- Middle housing of a servo motor; holds the stator, joins two end shields and carries heat away.
- Datum: front end face, rearward positive; angles from horizontal, anticlockwise seen from the rear. Rear shield's face at 123.
- Stator stack: 90.065 to 90.16 across, 45 to 45.9 long, rear face at 63.5; its 3 mm wide key at 285° reaches 46.2 mm from the axis. Winding parts behind it are 88.6 across.
- Shields: 93 h6 spigots, 6 long, with O-rings; four M5 screws on 106.5 mm from 31.5° and a 3 mm dowel on 104 mm at 58.5° at each end.
- M8 mounting bolts, heads 13 mm, pass outside on 115 mm at 45°.
- On top: terminal box, foot 55 × 40, centred at 103, M3 screws 45 × 24 apart; 20 mm lead grommet at 98, its 21.6 × 2 mm flange sunk flush; M4 earth screw at 114.
- 9.54 N m peak; about 90 °C. Within 100 mm square. 20,000 a year.

The outline is the same from end to end, so the tube is sawn from a 6063-T6 extrusion, then bored.

Four pads, 66 mm wide, give the M5 threads and dowels their metal. Between them the wall drops to a 99 mm waist, and a bolt head clears the pads by 1.2 mm. The side grooves deepen from 2 to 4 mm away from the middle, where the round bore leaves more wall.

The seat is 90 M7, so the stack is 0.065 to 0.195 mm tight. Heated to 180 °C the tube opens 0.33 mm and the stack slides in, led by a cone, to a step where the bore falls to 89 mm. Aluminium outgrows steel, so the loosest fit lets go near working heat; a broached keyway and a snap-ring groove then hold the stack. The groove is 3 mm wide for a 2 mm ring, which absorbs the stack's length scatter.

The box's seat is milled 0.2 mm deep and left bare for earthing.

The part in CadQuery (millimetres):

```python
"""Stator tube. Its front end face is at Z = 0, Z points to the rear and Y up.

TUBE_FRONT, TUBE_REAR, STACK_FRONT, STACK_REAR and the names that end in _AT count from the motor's mounting face, 14 mm ahead of the tube.
"""

import cadquery as cq
from math import cos, hypot, radians, sin

TUBE_FRONT = 14
TUBE_REAR = 137
BOX_AT = 117
FRAME = 100
PAD_WIDTH, PAD_CORNER = 66, 4
WAIST_D, WAIST_FILLET = 99, 2
GROOVE_WIDTH, GROOVE_FIRST, GROOVE_PITCH = 3, 9.5, 5.5
GROOVE_DEPTHS = (2, 3, 4)
TUBE_LENGTH = TUBE_REAR - TUBE_FRONT
TIE_CIRCLE = 106.5
TIE_ANGLES = (31.5, 121.5, 211.5, 301.5)
TIE_THREAD, TIE_DRILL = 14, 17
DOWEL_D = 3
DOWEL_CIRCLE = 104
DOWEL_ANGLE = 58.5
DOWEL_IN_TUBE = 6
DOWEL_SEAT = DOWEL_D - 0.02
SPIGOT_BORE, STATOR_SEAT, REAR_BORE = 93, 90, 89
SPIGOT_H = 6
LEAD_HOLE_D, LEAD_HOLE_AT, GROMMET_SEAT_D, GROMMET_SEAT = 20, 112, 22, 2
EARTH_AT = 128
LEAD_IN = 0.5
TAP_DRILL = {3: 2.5, 4: 3.3, 5: 4.2, 6: 5}
BOX_L = 40
BOX_CORNER = 3
BOX_FOOT_W = 55
BOX_SCREWS_X, BOX_SCREWS_Y = 45, 24
BOX_THREAD, BOX_DRILL = 7, 8.5
BOX_SEAT_DEPTH, BOX_SEAT_PLAY = 0.2, 0.3  # milled and left bare for the earth
BOX_SEAT = FRAME / 2 - BOX_SEAT_DEPTH
TEETH, SHEETS, SHEET_T = 12, 90, 0.5
STACK = SHEETS * SHEET_T
STACK_FRONT = 32.5
STACK_REAR = STACK_FRONT + STACK
STATOR_RELIEF = 1  # groove at the step of the tube's bore
TOOTH_ANGLES = [90 + (k + 0.5) * 360 / TEETH for k in range(TEETH)]
STATOR_KEY_W = 3
STATOR_KEY_FLOOR = 43.2
STATOR_KEY_ANGLE = TOOTH_ANGLES[6]
STATOR_KEYWAY_W = STATOR_KEY_W + 0.02
STATOR_KEYWAY_TO = STATOR_KEY_FLOOR + STATOR_KEY_W + 0.1
STATOR_RING_D = 91.6
STATOR_RING_GROOVE = 3
STATOR_RING_AT = STACK_FRONT - STATOR_RING_GROOVE


def polar(radius, angle):
    return radius * cos(radians(angle)), radius * sin(radians(angle))


def on_circle(diameter, angles):
    return [polar(diameter / 2, a) for a in angles]


def corners(width, length):
    return [(x * width / 2, y * length / 2) for x, y in ((1, 1), (-1, 1), (-1, -1), (1, -1))]


def top_plane(height, z):
    """A level plane above the axis of a piece that lies along Z."""
    return cq.Plane(origin=(0, height, z), xDir=(1, 0, 0), normal=(0, 1, 0))


def blind_holes(body, plane, points, diameter, depth):
    """Round holes from a plane; a negative depth goes against its normal."""
    return body.copyWorkplane(cq.Workplane(plane)).pushPoints(points).circle(diameter / 2).cutBlind(depth)


def tapped_hole(body, plane, points, size, thread, drilled):
    """A tapped hole at each point."""
    body = blind_holes(body, plane, points, size, thread)
    return blind_holes(body, plane, points, TAP_DRILL[size], drilled)


def housing():
    """Four pads on a round waist; the corners stay free for the mounting bolts."""
    pads = cq.Workplane("XY").rect(FRAME, PAD_WIDTH).extrude(TUBE_LENGTH).edges("|Z").fillet(PAD_CORNER)
    waist = cq.Workplane("XY").circle(WAIST_D / 2).extrude(TUBE_LENGTH)
    return (
        pads.union(pads.rotate((0, 0, 0), (0, 0, 1), 90))
        .union(waist)
        .edges("|Z")
        .filter(lambda e: abs(hypot(e.Center().x, e.Center().y) - WAIST_D / 2) < 0.01)
        .fillet(WAIST_FILLET)
    )


spigot, seat, rear, shoulder = SPIGOT_BORE / 2, STATOR_SEAT / 2, REAR_BORE / 2, STACK_REAR - TUBE_FRONT
tube = housing()
for k, depth in enumerate(GROOVE_DEPTHS):
    grooves = (
        cq.Workplane("XY")
        .pushPoints(corners(FRAME, 2 * (GROOVE_FIRST + k * GROOVE_PITCH)))
        .rect(2 * depth, GROOVE_WIDTH)
        .extrude(TUBE_LENGTH)
        .edges("|Z")
        .fillet(0.5)
    )
    tube = tube.cut(grooves)

# A cone leads the stator in, and it stops against the step in the bore
bore = (
    cq.Workplane("XZ")
    .polyline([
        (0, 0), (spigot + LEAD_IN, 0), (spigot, 1), (spigot, SPIGOT_H + 0.5), (seat, SPIGOT_H + 4), (seat, shoulder - STATOR_RELIEF),
        (seat + 0.3, shoulder - STATOR_RELIEF), (seat + 0.3, shoulder), (rear, shoulder), (rear, TUBE_LENGTH - SPIGOT_H - 0.2),
        (spigot, TUBE_LENGTH - SPIGOT_H - 0.2), (spigot, TUBE_LENGTH - 1), (spigot + LEAD_IN, TUBE_LENGTH), (0, TUBE_LENGTH),
    ])
    .close()
    .revolve(360, (0, 0, 0), (0, 1, 0))
)
tube = tube.cut(bore)

# Groove for the stator's ring, and its keyway, which runs out inside both O-ring seats
ring_groove = (
    cq.Workplane("XY", origin=(0, 0, STATOR_RING_AT - TUBE_FRONT))
    .circle(STATOR_RING_D / 2)
    .extrude(STATOR_RING_GROOVE)
)
keyway = (
    cq.Workplane("XY")
    .box(STATOR_KEYWAY_TO, STATOR_KEYWAY_W, TUBE_LENGTH, centered=(False, True, False))
    .rotate((0, 0, 0), (0, 0, 1), STATOR_KEY_ANGLE)
)
tube = tube.cut(ring_groove).cut(keyway)

for z, inward in ((0, 1), (TUBE_LENGTH, -1)):
    end = cq.Plane(origin=(0, 0, z), xDir=(1, 0, 0), normal=(0, 0, 1))
    tube = tapped_hole(tube, end, on_circle(TIE_CIRCLE, TIE_ANGLES), 5, inward * TIE_THREAD, inward * TIE_DRILL)
    tube = blind_holes(tube, end, on_circle(DOWEL_CIRCLE, [DOWEL_ANGLE]), DOWEL_SEAT, inward * (DOWEL_IN_TUBE + 1))

# Under the box: a bare seat for it and the earth terminal, open to the rear; its screws, the way for the leads and the earth screw
box_seat = (
    cq.Workplane(top_plane(BOX_SEAT, BOX_AT - TUBE_FRONT + BOX_CORNER))
    .rect(BOX_FOOT_W + 2 * BOX_SEAT_PLAY, BOX_L + 2 * (BOX_SEAT_PLAY + BOX_CORNER))
    .extrude(BOX_SEAT_DEPTH)
    .edges("|Y")
    .fillet(BOX_CORNER)
)
tube = tube.cut(box_seat)
tube = tapped_hole(
    tube, top_plane(BOX_SEAT, BOX_AT - TUBE_FRONT), corners(BOX_SCREWS_X, BOX_SCREWS_Y), 3, -BOX_THREAD, -BOX_DRILL
)
tube = (
    tube.copyWorkplane(cq.Workplane(top_plane(BOX_SEAT, LEAD_HOLE_AT - TUBE_FRONT)))
    .pushPoints([(0, 0)])
    .cboreHole(LEAD_HOLE_D, GROMMET_SEAT_D, GROMMET_SEAT, 10)
)
tube = blind_holes(tube, top_plane(BOX_SEAT, EARTH_AT - TUBE_FRONT), [(0, 0)], 4, -10)

result = tube
```
